A handset's plug must not slip out of its socket when the cable is tugged under a chair. Design the hinged piece that locks it, worked by one finger and needing no tool to fit.

From the hinge axis, forward is toward the plug. The socket is 15.6 mm wide, its top 5.8 mm above the axis and its front face 17 mm ahead. Its back is 11.3 mm behind the axis, with edges rounded to 1.5 mm; a 9.5 mm cable sleeve leaves it there, centred 1 mm below the axis. It has a 5 mm hinge peg on each side, 19.4 mm over their ends, which have a 0.6 mm chamfer. A conical pip stands on each side 12.4 mm ahead and 3.4 mm below, 17.6 mm over both tips.

The plug is 16 mm across, centred 2.2 mm below the axis. Its side pegs, 4.6 mm thick and 19.8 mm over their ends, sit at the same height, 26 to 28.5 mm ahead depending on its maker.

It should swing up by about 120° and stay shut until lifted with 5 to 8 N. Indoor use, 100,000 a year.

To fit without tools, the latch has to spread over the hinge pegs, so I use unfilled PA6, which bends and returns. It is moulded as a hood with 1.6 mm walls, open below; side slides form the holes and notches in its cheeks.

Inside, the hood is 16.1 mm wide at the top, just over the plug's 16. Two round ears with 5.24 mm holes turn on the pegs. Further on, a notch in each cheek, 8.4 mm wide, drops over the plug's peg and has room for every position given. The hood's shoulders are fuller there, where the notches weaken it.

Each peg reaches 1.5 mm past its ear's inner face, and the peg's chamfer covers only 0.6 mm of that. A square lower edge would land on the peg 0.9 mm short of the chamfer, and a push alone wouldn't fit the latch. So each ear has a ramp inside its lower edge, 1.1 mm deep at the edge and 2.5 mm high, which the core forms. The edge then meets the chamfer with 0.2 mm to spare, so the latch is held central, in its closed position, and pushed straight down.

A 2.7 mm hole in each cheek snaps over the socket's pip with a catch of 0.65 mm. I expect this to need 5 to 8 N to lift, which is to be tested. A small rib under the roof, 2 mm high, rests on the socket, so the closed position is definite.

The model, in FreeCAD:

```python
"""Latch. A hood that swings on the socket's pegs; its notches drop over the pegs of the mating plug.

The hinge axis is Y, through the origin; the plug lies toward -X, and up is +Z.
"""

import math
import FreeCAD as App
import Part
from FreeCAD import Vector

DRAFT, FINE_DRAFT = 1, 0.6
SOCKET_FRONT = -17
SOCKET_TOP = 5.8
PEG_D = 5
LATCH_L, LATCH_HALF, LATCH_T, LATCH_TOP, LATCH_R = 39.5, 9.7, 1.6, 9.4, 5
LATCH_EAR_D, LATCH_ROOF_X, LATCH_SIDE_TOP, NOTCH_X, NOTCH_W, NOTCH_TOP = 12.6, -9.5, 3.6, -27.3, 8.4, 3.6
REST_L = 5
REST_W = 1.2
DETENT_AT = (-12.4, -3.4)
DETENT_D = 2.7
RAMP_LIP, RAMP_ANGLE = 0.4, 24  # the wall left at an ear's lower edge, and how far the ramp leans
BRIDGE_X0, BRIDGE_X1, BRIDGE_R = -31.5, -21.5, 3  # the hood's shoulders are fuller over its notches


def slope(length, angle=FINE_DRAFT):
    """What a face draws in over that length."""
    return length * math.tan(math.radians(angle))


def outline(*corners):
    """A polygon; a third number rounds its corner."""
    points = [Vector(c[0], c[1], 0) for c in corners]
    arcs, ends = [], []
    for i, corner in enumerate(corners):
        p = points[i]
        radius = corner[2] if len(corner) == 3 else 0
        if not radius:
            arcs.append(None)
            ends.append((p, p))
            continue
        back = (points[i - 1] - p).normalize()
        ahead = (points[(i + 1) % len(points)] - p).normalize()
        half_angle = back.getAngle(ahead) / 2
        reach = radius / math.tan(half_angle)
        start, end = p + back * reach, p + ahead * reach
        middle = p + (back + ahead).normalize() * (radius / math.sin(half_angle) - radius)
        arcs.append(Part.Arc(start, middle, end).toShape())
        ends.append((start, end))
    edges = []
    for i, arc in enumerate(arcs):
        if arc:
            edges.append(arc)
        edges.append(Part.LineSegment(ends[i][1], ends[(i + 1) % len(ends)][0]).toShape())
    return Part.Face(Part.Wire(edges))


def patch(u0, u1, v0, v1, radius=0):
    """A rectangle given by its sides."""
    return outline((u0, v0, radius), (u1, v0, radius), (u1, v1, radius), (u0, v1, radius))


def both_sides(*corners):
    """An outline that is symmetric about the upright axis, from the corners of its right half."""
    return outline(*corners, *[(-c[0], *c[1:]) for c in reversed(corners) if c[0]])


def along_x(section, x0, x1):
    """A section across the latch as a solid from x0 to x1."""
    solid = section.extrude(Vector(0, 0, x1 - x0))
    solid.Placement = App.Placement(Vector(x0, 0, 0), App.Rotation(Vector(1, 1, 1), 120))
    return solid


def latch_hollow(radius=LATCH_R - LATCH_T):
    """The room under the latch's hood, across the socket."""
    half, top, low = LATCH_HALF - LATCH_T - 0.05, LATCH_TOP - LATCH_T, -LATCH_EAR_D
    return both_sides((half + slope(top - low), low), (half, top, radius) if radius else (half, top))


ear, half = LATCH_EAR_D / 2, NOTCH_W / 2

hood = along_x(both_sides((LATCH_HALF, -ear), (LATCH_HALF, LATCH_TOP, LATCH_R)), -LATCH_L, LATCH_ROOF_X)
bridge = along_x(both_sides((LATCH_HALF, -ear), (LATCH_HALF, LATCH_TOP, BRIDGE_R)), BRIDGE_X0, BRIDGE_X1)
hood = hood.fuse(bridge).removeSplitter()
hood = hood.cut(along_x(latch_hollow(), -LATCH_L, LATCH_ROOF_X))

# two flat cheeks run on to the ears
cheeks = Part.makeBox(ear - LATCH_ROOF_X, 2 * LATCH_HALF, 2 * ear, Vector(LATCH_ROOF_X, -LATCH_HALF, -ear))
cheeks = cheeks.cut(along_x(latch_hollow(0), LATCH_ROOF_X, ear))
latch = hood.fuse(cheeks).removeSplitter()

# the side view, drawn flat and then stood upright
width = 2 * (LATCH_HALF + 1)
corner_r = 0.6
inset = corner_r * (1 - math.sqrt(0.5))
corner_start = Vector(-LATCH_L, -ear + corner_r, 0)
corner_end = Vector(-LATCH_L + corner_r, -ear, 0)
ear_start = Vector(0, -ear, 0)
ear_end = Vector(-math.sqrt(ear**2 - LATCH_SIDE_TOP**2), LATCH_SIDE_TOP, 0)
edges = [
    Part.Arc(corner_start, Vector(-LATCH_L + inset, -ear + inset, 0), corner_end).toShape(),
    Part.LineSegment(corner_end, ear_start).toShape(),
    Part.Arc(ear_start, Vector(ear, 0, 0), ear_end).toShape(),
    Part.LineSegment(ear_end, Vector(LATCH_ROOF_X, LATCH_SIDE_TOP, 0)).toShape(),
    Part.LineSegment(Vector(LATCH_ROOF_X, LATCH_SIDE_TOP, 0), Vector(LATCH_ROOF_X - 0.3, LATCH_TOP + 1, 0)).toShape(),
    Part.LineSegment(Vector(LATCH_ROOF_X - 0.3, LATCH_TOP + 1, 0), Vector(-LATCH_L, LATCH_TOP + 1, 0)).toShape(),
    Part.LineSegment(Vector(-LATCH_L, LATCH_TOP + 1, 0), corner_start).toShape(),
]
side = Part.Face(Part.Wire(edges)).extrude(Vector(0, 0, width))
side = side.cut(Part.makeCylinder(PEG_D / 2 + 0.12, width))
side = side.cut(Part.makeCylinder(DETENT_D / 2, width, Vector(DETENT_AT[0], DETENT_AT[1], 0)))
notch = outline((NOTCH_X - half, -ear - 1), (NOTCH_X + half + 1, -ear - 1), (NOTCH_X + half - 0.6, NOTCH_TOP, 3.4), (NOTCH_X - half + 0.3, NOTCH_TOP, 3.4))
side = side.cut(notch.extrude(Vector(0, 0, width)))
side.Placement = App.Placement(Vector(0, width / 2, 0), App.Rotation(Vector(1, 0, 0), 90))
latch = latch.common(side)

# a ramp inside each ear's lower edge spreads it over the peg's chamfer
lip = LATCH_HALF - RAMP_LIP
ramp = both_sides((lip + slope(1, RAMP_ANGLE), -ear - 1), (lip - slope(ear, RAMP_ANGLE), 0))
ramp_x = -PEG_D / 2 - 1
latch = latch.cut(along_x(ramp, ramp_x, ramp_x + 2 * ear))

# closed, it rests on the socket by a rib under its roof
roof = LATCH_TOP - LATCH_T
draw = slope(roof - SOCKET_TOP, DRAFT)
rib_top = patch(SOCKET_FRONT, SOCKET_FRONT + REST_L, -REST_W / 2, REST_W / 2, 0.5)
rib_foot = patch(SOCKET_FRONT + draw, SOCKET_FRONT + REST_L - draw, -REST_W / 2 + draw, REST_W / 2 - draw, 0.5 - draw)
rib = Part.makeLoft([
    rib_foot.OuterWire.translated(Vector(0, 0, SOCKET_TOP)),
    rib_top.OuterWire.translated(Vector(0, 0, roof)),
], True, True)
latch = latch.fuse(rib).removeSplitter()

result = latch
Part.show(result)
```
